We need the plate that joins a robot column to a concrete floor. Take the column's axis as datum. The column is a 350 mm square steel tube with a 10 mm wall, standing on the middle of the plate. Three upright stiffeners on each side, at 0 and ±148 mm from the centre line, run 88 mm out from the column's face and must stand fully on the plate.

The floor is drilled for twelve M16 anchors: the outer points of a four by four grid with 170 mm pitch, so at ±85 and ±255 mm.

The column brings down 400 kg and, when the robot brakes, up to 4 kN m of overturning moment in any direction. The room is dry and indoors. The plate may take up at most 700 x 700 mm. Ten a year.

The plate has to carry anchor pull back to the column without flexing. Tipping about one edge, the far row of four anchors shares 4,000 N m over 555 mm, so each pulls 1.8 kN. That row lies 80 mm outside the column's face. Even without the stiffeners, a 600 mm wide, 20 mm thick section sees 4 x 1,800 x 80 / 40,000 = 14 MPa there, and about 35 MPa on the other side, where the edge bears 11 kN at 125 mm. The thickness is there for stiffness, not strength.

At 600 mm square, the plate leaves 45 mm from the outer anchors' centres to its edge, and the stiffeners end 37 mm inside it.

S235 welds readily to the column. The outline, the twelve 18 mm holes and a 120 mm hole in the middle are all laser cut in one go; 18 mm leaves 1 mm all round for anchors that were drilled a little off. The corners are rounded to 35 mm. Painting waits until after welding.

The model, in build123d:

```python
"""Floor plate."""

from dataclasses import dataclass
from build123d import *

Z = Vector(0, 0, 1)
LEAD = 0.5  # lead-in chamfer
PITCH = {3: 0.5, 4: 0.7, 5: 0.8, 6: 1, 8: 1.25, 10: 1.5, 12: 1.75, 16: 2}
CLEAR = {3: 3.4, 4: 4.5, 5: 5.5, 6: 6.6, 8: 9, 10: 11, 12: 13.5, 16: 18}
FLOOR_W, FLOOR_T, ANCHOR_PITCH = 600, 20, 170
COLUMN_W = 350
FACE = COLUMN_W / 2


@dataclass(frozen=True)
class Holes:
    """Equal holes, from their mouths against `out`. how: drill, sink (flat floor), ream, tap, bore (milled), seat (a fit with a lead-in)."""

    spots: list
    out: Vector
    d: float
    depth: float
    how: str = "drill"
    through: bool = False
    fine: float = 0

    @property
    def pitch(self):
        return self.fine or PITCH[self.d]


@dataclass(frozen=True)
class Flat:
    """A milled face, pocket or window: the box between two corners, open toward `out`, with corners of radius r."""

    lo: tuple
    hi: tuple
    out: Vector
    r: float = 0


@dataclass(frozen=True)
class Groove:
    """A milled slot along an arc, from its start about the axis `out` through its centre."""

    centre: Vector
    start: Vector
    out: Vector
    angle: float
    width: float
    depth: float


def grid(xs, ys, zs):
    return [Vector(x, y, z) for x in xs for y in ys for z in zs]


ANCHOR_ROW = [(k - 1.5) * ANCHOR_PITCH for k in range(4)]
ANCHORS = [p for p in grid(ANCHOR_ROW, ANCHOR_ROW, [FLOOR_T]) if max(abs(p.X), abs(p.Y)) > FACE]


def revolved(profile):
    """A solid of revolution about z, from (radius, z) corners."""
    return Solid.revolve(Face(Wire.make_polygon([(r, 0, z) for r, z in profile])), 360, Axis.Z)


def block(lo, hi, mode=Mode.ADD, r=0, along=Z):
    box = Solid.make_box(*(Vector(hi) - Vector(lo)), Plane(lo))
    add(box.fillet(r, box.edges().filter_by(Axis((0, 0, 0), along))) if r else box, mode=mode)


def machine(cuts):
    """Cuts a list of machined features from the part being built."""
    for cut in cuts:
        if isinstance(cut, Flat):
            block(cut.lo, cut.hi, Mode.SUBTRACT, cut.r, cut.out)
            continue
        if isinstance(cut, Groove):
            with BuildSketch(Plane(cut.centre, cut.start - cut.centre, cut.out), mode=Mode.PRIVATE) as slot:
                SlotArc(Edge.make_circle((cut.start - cut.centre).length, start_angle=0, end_angle=cut.angle), cut.width)
            extrude(slot.sketch, cut.depth, -cut.out, mode=Mode.SUBTRACT)
            continue
        r = cut.d / 2
        mouth = [(0, 0), (r + LEAD, 0), (r, -LEAD)] if cut.how == "seat" else [(0, 0), (r, 0)]
        floor = [(r, -cut.depth), (0, -cut.depth)]
        if cut.how == "tap" and not cut.through:
            core, end = r - cut.pitch / 2, -cut.depth - 2 * cut.pitch
            floor = [(r, -cut.depth), (core, -cut.depth), (core, end), (0, end)]
        with Locations(*[Plane(p, z_dir=cut.out) for p in cut.spots]):
            add(revolved(mouth + floor), mode=Mode.SUBTRACT)


width = FLOOR_W
height = FLOOR_W
thickness = FLOOR_T
r = 35
hole = 120
cuts = [Holes(ANCHORS, Z, CLEAR[16], FLOOR_T)]

with BuildPart() as piece:
    with BuildSketch():
        if r:
            RectangleRounded(width, height, r)
        else:
            Rectangle(width, height)
        if hole:
            Circle(hole / 2, mode=Mode.SUBTRACT)
    extrude(amount=thickness)
    machine(cuts)

result = piece.part
```
